- Closes the outlet end of a dosing tube and carries the free end of the feed screw in it.
- Datum: the tube's end face. The tube is brass, 26 bore and 32 outside.
- Fixing hole in the tube: 3.4 across, on top, 4.5 in from the end.
- The feed screw ends in a nylon journal, 7.7 across, from 10.5 inside the end face to 2.5 outside it.
- The outlet hole in the tube's underside begins 10.5 inside the end face and must stay open.
- 60 rpm, a few newtons sideways, dry, with plastic dust about.
- Taken off by hand key for cleaning.
- Yearly need: 20.

This is a plug and a plain bearing in one, round all over, so it is turned from brass bar. Nylon runs on brass without oil, which would gum up with dust.

The plug is 25.8 across, an easy fit in the 26 bore, and 9 long, so it stops 1.5 short of the outlet. A flange of 34 x 5 seats on the tube's end and gives fingers something to pull. The bore is reamed to 8, which leaves the 7.7 journal 0.3 of play for a sintered part's spread. The journal runs 11.5 deep in it and ends 2.5 under the outer face, so no turning end sticks out.

An M3 thread, 4.5 behind the flange, takes one screw through the tube's wall.

CAD program (CadQuery, mm):

```python
"""Tube cap."""

import cadquery as cq

LEAD = 0.5  # lead-in chamfer
EASY = 0.2
TUBE_D = 32
TUBE_BORE = 26
AUGER_JOURNAL = 8

d = TUBE_BORE - EASY

flange = cq.Workplane("XY").circle((TUBE_D + 2) / 2).extrude(5)
plug = cq.Workplane("XY").circle(d / 2).extrude(-9)

part = (
    flange.union(plug)
    .faces(">Z").workplane(origin=(0, 0, 5)).hole(AUGER_JOURNAL)
    .faces("<Z").edges().chamfer(LEAD)
    .faces(">Z").edges(cq.selectors.RadiusNthSelector(0)).chamfer(2)
    .faces(">Z").edges(cq.selectors.RadiusNthSelector(-1)).chamfer(1.5)
)

# XZ looks along -y, so a negative length runs out towards +y
side_hole = cq.Workplane("XZ", origin=(0, 0, -4.5)).circle(3 / 2).extrude(-d / 2)

result = part.cut(side_hole)
```
